The first gear of a servo sits on the motor's 1.5 mm shaft, which ends 4.8 mm above the motor's face. It drives a 46-tooth brass wheel of module 0.3, 20° pressure angle and profile shift -0.35, at a centre distance of 8.4 mm and a ratio of 4.6:1. That wheel is 1.2 mm thick and lies 3.4 to 4.6 mm above the motor's face. The motor turns at up to 24,000 rpm and gives 18 mN m at stall, reversing all the time. Round the shaft there is a bore of 4.4 mm to turn in, and the lowest 1.1 mm is taken by the motor's pilot. It runs in grease, 30,000 a year.

The ratio fixes 10 teeth. At a pitch radius of 1.5 mm the stall torque makes 12 N, and on 1.1 mm of full face at module 0.3 that is about 120 MPa with a form factor of 0.3. Brass C360 bears it, so the part is turned from bar, reamed and hobbed, with no hardening.

A profile shift of +0.35 counters undercut and matches the wheel's -0.35. It also leaves 0.49 mm of brass between bore and tooth roots. The tips are 3.8 mm across and clear the 4.4 mm bore by 0.3 mm.

The pinion is 2.8 mm long, more than twice the mesh, because the extra length grips the shaft. Its bore of 1.48 mm is a 0.02 mm press, with a 0.3 mm lead-in at the motor's end. The teeth are chamfered at the other end, where the wheel comes down over them.

The part in build123d (millimetres):

```python
"""Motor pinion. z = 0 is its end toward the motor, 2 mm above the motor's face; its top is flush with the shaft's end."""

import math
from build123d import *

LEAD_IN = 0.3
SHIFT = 0.35
PRESSURE_ANGLE = 20
FAST_THINNING = 0.03
MOTOR_PINION = (0.3, 10, SHIFT, FAST_THINNING)
MOTOR_PINION_L = 2.8
LIGHT_PRESS = 0.02
MOTOR_SHAFT_D = 1.5
BASE = (Align.CENTER, Align.CENTER, Align.MIN)


def level(z):
    return Plane.XY.offset(z)


def polar(r, angle):
    return r * math.cos(angle), r * math.sin(angle)


def edges_at(part, z):
    return part.edges().filter_by(lambda e: abs(e.bounding_box().min.Z - z) < 1e-3 and abs(e.bounding_box().max.Z - z) < 1e-3)


def pitch_radius(gear):
    return gear[0] * gear[1] / 2


def tip_radius(gear):
    return pitch_radius(gear) + gear[0] * (1 + gear[2])


def root_radius(gear):
    return tip_radius(gear) - 2.25 * gear[0]


def half_tooth(gear, r):
    """Half the angle that an involute tooth takes at radius r."""
    module, count, shift, thinning = gear
    angle = math.radians(PRESSURE_ANGLE)
    at = math.acos(min(pitch_radius(gear) * math.cos(angle) / r, 1))
    return (math.pi / 2 + 2 * shift * math.tan(angle) - thinning / module) / count + math.tan(angle) - angle - math.tan(at) + at


def teeth(gear, z, less=0):
    """The outline of a spur gear at height z, with a tooth on +x; each tooth thinner by less."""
    root, tip, step = root_radius(gear), tip_radius(gear), 2 * math.pi / gear[1]
    start = max(root, pitch_radius(gear) * math.cos(math.radians(PRESSURE_ANGLE)))
    flank = lambda k, side, r: polar(r, k * step + side * (half_tooth(gear, r) - less / 2 / r))
    with BuildSketch(level(z)) as outline:
        with BuildLine():
            for k in range(gear[1]):
                for side in (-1, 1):
                    ThreePointArc(*[flank(k, side, r) for r in (start, (start + tip) / 2, tip)])
                    if start > root:
                        Line(flank(k, side, root), flank(k, side, start))
                ThreePointArc(flank(k, -1, tip), polar(tip, k * step), flank(k, 1, tip))
                ThreePointArc(flank(k, 1, root), polar(root, (k + 0.5) * step), flank(k + 1, -1, root))
        make_face()
    return outline.sketch


bore = (MOTOR_SHAFT_D - LIGHT_PRESS) / 2
with BuildPart() as pinion:
    Cylinder(tip_radius(MOTOR_PINION), MOTOR_PINION_L, align=BASE)
    chamfer(edges_at(pinion, MOTOR_PINION_L), LEAD_IN)
    extrude(teeth(MOTOR_PINION, 0), MOTOR_PINION_L, mode=Mode.INTERSECT)
    Cylinder(bore, MOTOR_PINION_L, align=BASE, mode=Mode.SUBTRACT)
    Cone(bore + LEAD_IN, bore, LEAD_IN, align=BASE, mode=Mode.SUBTRACT)

result = pinion.part
```
